A small sensor board stands upright beside a turning table and is exposed to hands and cables. It needs a guard over its outer side and lower edge. Millimetres from the board's centre; depth from its outer face toward the table.
- Board: 30 wide, 17.5 high, 1.6 thick, with small parts on the outer face.
- Two M2.5 screws at ±11.5, 5.5 above centre, clamp the guard on round spacers 2.5 long.
- Sensors on the inner face reach depth 6.8. A flag on the table swings through them, 5.5 below centre.
- The table's rim comes within depth 7.6, and its payload face lies 12.25 below centre. A wide payload must pass.
- Only touch loads; indoor use.
- 400 a year, without press tools.

Two sides need covering, so one bend does the job. The guard is 0.8 mm sheet in 5052-H32, a grade that bends without cracking, laser-cut and anodised.

The face is 31 by 20 mm and overlaps the board by 0.5 mm at each end. It rests on the spacers, which keep it 2.5 mm off the board. Two plain holes of 2.7 mm take the screws.

Along the bottom an 8 mm lip turns in under the board, with 0.45 mm to its edge. It reaches depth 4.7, which hides the joints from below but stops 2.9 mm short of the table's rim. The lip lies more than 3 mm below the flag, so it needs no cut-out. Its underside is 10 mm below the board's centre, which leaves 2.25 mm above a wide payload.

The model, in CadQuery:

```python
"""Board cover.

The origin is level with the board's centre, in the face that rests on the spacers, 2.5 mm outside the board's outer face.
y points up, and z away from the table, against the brief's depth.
"""

import cadquery as cq

CLEARANCE = {2: 2.2, 2.5: 2.7, 2.6: 2.9, 3: 3.4}
POST_Y = 11.5
POST_Z = 17.75
BOARD_Z = 12.25
COVER_W, COVER_H, COVER_T, COVER_LIP = 31, 20, 0.8, 8

BOARD_HOLES = [(i * POST_Y, POST_Z - BOARD_Z) for i in (-1, 1)]

lip = -COVER_H / 2
cover = (
    cq.Workplane("YZ")
    .moveTo(COVER_H / 2, 0)
    .lineTo(lip + 2 * COVER_T, 0)
    .tangentArcPoint((lip + COVER_T, -COVER_T), relative=False)
    .lineTo(lip + COVER_T, COVER_T - COVER_LIP)
    .lineTo(lip, COVER_T - COVER_LIP)
    .lineTo(lip, -COVER_T)
    .tangentArcPoint((lip + 2 * COVER_T, COVER_T), relative=False)
    .lineTo(COVER_H / 2, COVER_T)
    .close()
    .extrude(COVER_W / 2, both=True)
)
holes = (
    cq.Workplane("XY")
    .pushPoints(BOARD_HOLES)
    .circle(CLEARANCE[2.5] / 2)
    .extrude(2 * COVER_T, both=True)
)

result = cover.cut(holes)
```
